Please design the disc that bolts a gas-line adapter to a CF40 vacuum port; 1,500 a year. Depths count from the port face.

Port side: thickness 12.7 mm, outside at most 70 mm, six M6 or 1/4-28 bolts on 58.7 mm. A copper ring, 48.15 x 37 x 2.0 mm, lies in a 48.3 mm recess on a knife edge: 41.9 mm diameter, 0.65 mm deep, 20 degree flank. Helium must reach the ring's outer edge with the port closed.

From the back comes the line fitting. Its 7.45 mm stub ends 2 mm deep in a welding lip 0.85 mm thick, to be sealed there. Its hexagon, 15.85 mm across flats, seats on the back face, bringing 16 N m of torque. Its vents start 4 mm off the axis; rinse water and helium must pass between them and the weld's root.

Ultra-high vacuum, bake-out at 450 °C.

A knife edge that bites copper and survives baking calls for bare stainless steel; 304 is hard enough. The disc is turned from bar, with land, recess and knife edge cut in one chucking so they run true. Holes and grooves are milled afterwards.

The flank ends in a 1 mm flat at the recess wall. Two opposed leak grooves, 1.5 mm wide, run from this flat through the rim, midway between bolt holes.

For the weld, the flange gets a lip 0.85 mm thick to match the stub's, ending level with it. A groove 1.5 mm wide and 1.5 mm deep round the lip keeps the heat in it, and the 12.2 mm pocket admits the torch.

The centre hole is reamed to 7.5 mm for 3.45 mm only. From the back it is drilled to 10 mm, which overlaps the vents and opens the weld's root to air. The flat back takes stitch welds for the torque.

The part in OpenSCAD (millimetres):

```openscad
// Flange. Back on z = 0, sealing face up.

$fn = 192;
eps = 0.01;

FLANGE_D = 69.3;
FLANGE_T = 12.7;
RIM_CHAMFER = 0.8;
BOLTS = 6;
BOLT_CIRCLE = 58.7;
BOLT_HOLE_D = 6.7;               // clears M6 and 1/4-28
BOLT_START = 180 / BOLTS;        // the leak grooves lie midway between holes
HOLE_CHAMFER = 0.4;
RECESS_D = 48.3;                 // centres and traps the copper gasket
KNIFE_D = 41.9;
KNIFE_DEPTH = 0.65;
KNIFE_ANGLE = 20;
FOOT_W = 1;                      // flat between flank and wall, clear of the gasket
FLOOR_DEPTH = 1.2;
LEAK_W = 1.5;
LEAK_DEPTH = 2.3;
SEAT_D = 7.5;                    // reamed, centres the stub
LIP_T = 0.85;
LIP_DEPTH = 2;
RELIEF_W = 1.5;
RELIEF_DEPTH = 3.5;
CLEARANCE_D = 10;                // room round the stub for rinse and helium
CLEARANCE_L = 6.5;
CLEARANCE_CHAMFER = 0.3;
DRILL_POINT = 118;
KNIFE_Z = FLANGE_T - KNIFE_DEPTH;
FOOT_Z = KNIFE_Z - ((RECESS_D - KNIFE_D) / 2 - FOOT_W) * tan(KNIFE_ANGLE);
FLOOR_Z = FLANGE_T - FLOOR_DEPTH;
LIP_D = SEAT_D + 2 * LIP_T;
POCKET_D = LIP_D + 2 * RELIEF_W;
CLEARANCE_TIP = CLEARANCE_L + CLEARANCE_D / 2 / tan(DRILL_POINT / 2);

module blank() {
    r = FLANGE_D / 2;
    rotate_extrude()
        polygon([[0, 0], [r - RIM_CHAMFER, 0], [r, RIM_CHAMFER],
                 [r, FLANGE_T - RIM_CHAMFER], [r - RIM_CHAMFER, FLANGE_T], [0, FLANGE_T]]);
}

// gasket recess and knife edge
module recess() {
    rotate_extrude()
        polygon([[0, FLOOR_Z], [KNIFE_D / 2, FLOOR_Z], [KNIFE_D / 2, KNIFE_Z],
                 [RECESS_D / 2 - FOOT_W, FOOT_Z], [RECESS_D / 2, FOOT_Z],
                 [RECESS_D / 2, FLANGE_T + eps], [0, FLANGE_T + eps]]);
}

// weld pocket, and the relief groove round the lip
module weld_pocket() {
    lip_z = FLANGE_T - LIP_DEPTH;
    relief_z = FLANGE_T - RELIEF_DEPTH;
    rotate_extrude()
        polygon([[0, lip_z], [LIP_D / 2, lip_z], [LIP_D / 2, relief_z],
                 [POCKET_D / 2, relief_z], [POCKET_D / 2, FLANGE_T + eps], [0, FLANGE_T + eps]]);
}

// seat for the stub, drilled clear from the back
module stub_seat() {
    translate([0, 0, -eps])
        cylinder(d = SEAT_D, h = FLANGE_T + 2 * eps);
    rotate_extrude()
        polygon([[0, -eps], [CLEARANCE_D / 2 + CLEARANCE_CHAMFER + eps, -eps],
                 [CLEARANCE_D / 2, CLEARANCE_CHAMFER], [CLEARANCE_D / 2, CLEARANCE_L],
                 [0, CLEARANCE_TIP]]);
}

// bolt hole, chamfered at both ends
module bolt_hole() {
    r = BOLT_HOLE_D / 2;
    rotate_extrude()
        polygon([[0, -eps], [r + HOLE_CHAMFER + eps, -eps], [r, HOLE_CHAMFER],
                 [r, FLANGE_T - HOLE_CHAMFER], [r + HOLE_CHAMFER + eps, FLANGE_T + eps],
                 [0, FLANGE_T + eps]]);
}

// leak groove, from the flat at the foot of the recess wall out through the rim
module leak_groove() {
    translate([0, 0, FLANGE_T - LEAK_DEPTH])
        linear_extrude(LEAK_DEPTH + eps)
            hull()
                for (x = [RECESS_D / 2, FLANGE_D / 2])
                    translate([x, 0])
                        circle(d = LEAK_W);
}

difference() {
    blank();
    recess();
    weld_pocket();
    stub_seat();
    for (i = [0 : BOLTS - 1])
        rotate([0, 0, BOLT_START + i * 360 / BOLTS])
            translate([BOLT_CIRCLE / 2, 0, 0])
                bolt_hole();
    for (a = [0, 180])
        rotate([0, 0, a])
            leak_groove();
}
```
